Seat and footrest of a gym machine lock by a spring-loaded pin, which needs a housing welded on the flat outside of a square steel sleeve, over a 13 mm hole. Measured outward from that face, the pin is 12.7 mm thick up to 8 mm, 10 mm thick up to 15.5 mm, and 7.5 mm thick up to 27 mm, where a knob is screwed against its shoulder. The housing must stop the pin after a pull of 8.5 mm, and the knob when the pin springs back. A spring of 12.3 mm outside diameter sits on the pin's 8 mm shoulder and needs 16 mm at rest. The knob's skirt, 23.5 mm inside, slides over the housing's outer 10 mm. Pin and spring go in from the sleeve's side. Two in each machine make 800 a year.

The spring starts at 8 mm and needs 16 mm, so the housing's floor lies 24 mm from the sleeve. The end of the pin's 10 mm part, at 15.5 mm, meets that floor after exactly 8.5 mm: the same face seats the spring and stops the pull.

A 13 mm bore clears pin and spring and continues the sleeve's hole. Through the 3 mm end wall, a 7.7 mm hole guides the 7.5 mm stem. Total length is 27 mm, so the knob lands on the end face just as the pin is home.

I turn it from 22.2 mm mild steel bar. This leaves a 4.6 mm wall to weld to, and 0.6 mm all round inside the knob's skirt. A pin through bore and sleeve holds it in line during welding, and the bore is masked when the frame is powder coated.

The part in CadQuery (millimetres):

```python
"""Plunger boss."""

import cadquery as cq

INCH = 25.4
BOSS_D, BOSS_L, BOSS_FLOOR, BOSS_HOLE, INDEX_HOLE = 0.875 * INCH, 27, 24, 7.7, 13


result = (
    cq.Workplane("XY")
    .circle(BOSS_D / 2)
    .circle(BOSS_HOLE / 2)
    .extrude(BOSS_L)
    .cut(cq.Workplane("XY").circle(INDEX_HOLE / 2).extrude(BOSS_FLOOR))
)
```
